Two rows of air bellows, side by side, close and open the thumb on a rehabilitation glove. You are designing what they stand on, between the wrist wrap and the thumb's tip.

From the point where it leaves the wrap, measured along the piece:
- seats at 20.4, 62 and 103.7 mm, in two rows 10 mm to each side of the middle, with feet 16 mm wide
- the flange of the thumb's pocket from 65.7 to 120.7 mm, 26 mm to each side, with end corners of 15.5 mm radius
- a lap of 10 mm on the wrap behind the start

There is no step at the wrap; the piece curves from there on a 54 mm radius when half closed. Both rows always move together. At 150 kPa each pushes its end seats apart with 25 N. It lies on the skin, gets sweaty and is wiped down. Yearly need: 20,000.

Since both rows move together, one wide strip serves them and keeps their joints on one line. Two narrow strips would need a seam between feet that stand only 4 mm apart.

The material is 2 mm knit-faced stretch neoprene, cut on a steel-rule die. It bends with the thumb, is soft on the skin and stretches least along the digit. Together the rows pull with 50 N; over 38 x 2 mm that is 0.7 MPa.

The strip is 38 mm wide, which leaves 1 mm outside the feet. It stays narrow as far as it can, and widens only over the last 8 mm before the pocket, to 52 mm, to match the flange. The inner corners of that flare are rounded so that they don't start a tear.

It leaves the wrap flat and starts to curve at once. The end follows the flange's rounded outline, so the edges can be lined up for sewing.

The model, in FreeCAD:

```python
"""Thumb back."""

import math

import FreeCAD as App
import Part
from FreeCAD import Vector

FOLDS = 10
PITCH = 3.3
CURVE = 45
CURVE_RADIUS = FOLDS * PITCH / math.radians(CURVE)
NECK_LENGTH = 9.25
FLANGE = 1
STATION = 2 * NECK_LENGTH + FLANGE  # the rigid length between two bellows
LEAD_IN = 0.5
AXIS_HEIGHT = 11.5  # the chain's centre line over the cloth
FOOT_WIDTH = 16
KNIT = 2
THUMB_PITCH = 20
BELLOWS, LEAD = 2, 22  # the cloth curves by the lead angle on to the first seat
TAIL_LAP = 10  # each strip lies this far on the wrap
FLARE, FLARE_RADIUS = 8, 5  # a strip widens for its pocket over this length
POCKET_STITCH, SEAM_ALLOWANCE = FOOT_WIDTH / 2 + 2, 6  # the pocket's seam runs this far from the chain, clear of the seats
POCKET_HALF = POCKET_STITCH + SEAM_ALLOWANCE
POCKET_TIP = 17  # the straight end of strip and pocket
POCKET_SWEEP = 42  # the angle that the pocket runs back along the curve

STATION_RADIUS = CURVE_RADIUS + STATION / 2 / math.tan(math.radians(CURVE) / 2)  # a chain's stations lie on this circle
KNIT_RADIUS = STATION_RADIUS - AXIS_HEIGHT  # and the knit's outer face on this one


def round_knit(angle):
    """From one place on the curved knit to the place that far ahead."""
    return App.Placement(Vector(0, 0, 0), App.Rotation(Vector(0, 1, 0), angle), Vector(0, 0, -KNIT_RADIUS))


def knit_length(angle):
    return math.radians(angle) * (KNIT_RADIUS - KNIT / 2)


curve_angle = LEAD + CURVE * BELLOWS
curve_end = knit_length(curve_angle)
pocket_start = curve_end - knit_length(POCKET_SWEEP)
mouth = round(pocket_start, 1)
flare_start = round(pocket_start - FLARE, 1)
tip_end = round(curve_end + POCKET_TIP, 1)

strip_half = THUMB_PITCH / 2 + FOOT_WIDTH / 2 + 1
tip_half = THUMB_PITCH / 2 + POCKET_HALF

# The rounded corner where the strip starts to widen
flare_angle = math.atan2(tip_half - strip_half, mouth - flare_start)
tangent = FLARE_RADIUS * math.tan(flare_angle / 2)
arc_start = flare_start - tangent
arc_end = flare_start + tangent * math.cos(flare_angle)


def half_width(x):
    """Half the width of the flat strip, that far from the wrap."""
    if x <= arc_start:
        return strip_half
    if x < arc_end:
        return strip_half + FLARE_RADIUS - math.sqrt(FLARE_RADIUS**2 - (x - arc_start) ** 2)
    return min(strip_half + (x - flare_start) * math.tan(flare_angle), tip_half)


def cross_section(x):
    """The outline of the curved cloth's cross section, that far along the strip."""
    place, y = round_knit(x / knit_length(1)), half_width(x)
    corners = [Vector(0, -y, 0), Vector(0, y, 0), Vector(0, y, -KNIT), Vector(0, -y, -KNIT)]
    return Part.makePolygon([place.multVec(corner) for corner in corners + corners[:1]])


# Flat on the wrap
tail = Part.makeBox(TAIL_LAP, 2 * strip_half, KNIT, Vector(-TAIL_LAP, -strip_half, -KNIT))

# Curved along the finger: a loft for each stretch between two corners of the outline
curved = []
marks = [0, arc_start, arc_end, mouth, curve_end]
for start, end in zip(marks, marks[1:]):
    steps = max(round((end - start) / 6), 4)
    sections = [cross_section(start + (end - start) * k / steps) for k in range(steps + 1)]
    curved.append(Part.makeLoft(sections, True, False))

# Straight at the tip
tip_length = tip_end - curve_end
tip = Part.makeBox(tip_length, 2 * tip_half, KNIT, Vector(0, -tip_half, -KNIT))
tip_corners = [e for e in tip.Edges if e.CenterOfMass.x > tip_length - 0.01 and e.Length < KNIT + 0.01]
tip = tip.makeFillet(POCKET_HALF - LEAD_IN, tip_corners)
tip = tip.transformed(round_knit(curve_angle).toMatrix())

result = tail.multiFuse(curved + [tip])
Part.show(result)
```
